A thermal server slides under a coffee brewer along the counter until it meets a rubber bumper. This part holds the bumper out in front of the brewer's flat, vertical front panel.

- Panel: stainless 304 sheet, 0.91 mm thick. Its front face and the brewer's centre plane are the datums.
- Server: 178 mm in diameter. At rest its axis lies on the centre plane, 160 mm in front of the panel.
- Bumper: bought, 16 mm across, standing 6 mm proud. It pushes from the front into a 6.4 mm hole in sheet up to 2 mm thick, on the centre plane, 90 mm above the counter.
- Load: 50 N when a full server is pushed home.
- Surroundings: spilt coffee, daily wiping.
- Quantity: 3,000 a year.

The server's back rests 160 − 89 = 71 mm from the panel. The bumper takes 6 mm, so the sheet behind it must stand 65 mm out.

One strip of 1.9 mm stainless 304, 30 mm high, does this with two bends: a 28 mm foot on the panel, a slanting leg and a 28 mm pad for the bumper. It is laser cut, bent and spot welded to the panel, which is the same steel. The foot lies wholly to one side of the pad, so a welding electrode reaches it straight from the front.

That offset makes the push bend the strip. At the foot's bend the lever is 42 mm: 50 N × 42 mm over a section modulus of 18 mm³ gives about 116 MPa, below the steel's yield of about 205 MPa. The pad's free corners are rounded to 4 mm, because hands wipe round them.

The model, in CadQuery:

```python
"""Server stop. Reaches out from the front panel, and holds the bumper that the server comes to rest against.

x = 0 is the brewer's centre plane. y runs backward, and the panel's front face lies at y = 240.
z = 0 is the bumper's height, 90 mm above the counter.
"""

import math
import cadquery as cq

COLUMN_Y = 240
BASE_T = 1.9
BEND_R = 2
BREW_Y = 80
SERVER_R = 89
STOP_H = 30
STOP_PAD = 28
STOP_X = -42
BUMPER_H = 6
BUMPER_HOLE = 6.4
STOP_Y = BREW_Y + SERVER_R + BUMPER_H

face = STOP_Y + BASE_T

# Both bends turn by the same angle, which shifts the corners of the sheet's other face
bend = math.atan2(COLUMN_Y - face, -STOP_PAD / 2 - STOP_X)
shift = BASE_T * math.tan(bend / 2)

near = [(STOP_PAD / 2, face), (-STOP_PAD / 2, face), (STOP_X, COLUMN_Y), (STOP_X - STOP_PAD, COLUMN_Y)]
far = [
    (STOP_PAD / 2, STOP_Y),
    (-STOP_PAD / 2 - shift, STOP_Y),
    (STOP_X - shift, COLUMN_Y - BASE_T),
    (STOP_X - STOP_PAD, COLUMN_Y - BASE_T),
]


def corners(*points):
    """Selects the upright edges at two corners of the section."""
    a, b = [cq.selectors.NearestToPointSelector((x, y, 0)) for x, y in points]
    return a + b


result = (
    cq.Workplane("XY")
    .polyline(near + far[::-1])
    .close()
    .extrude(STOP_H / 2, both=True)
    .edges(corners(far[1], near[2]))
    .fillet(BEND_R + BASE_T)
    .edges(corners(near[1], far[2]))
    .fillet(BEND_R)
    .edges("|Y and >X")
    .fillet(4)
    .faces("<Y")
    .workplane(origin=(0, STOP_Y, 0))
    .hole(BUMPER_HOLE)
)
```
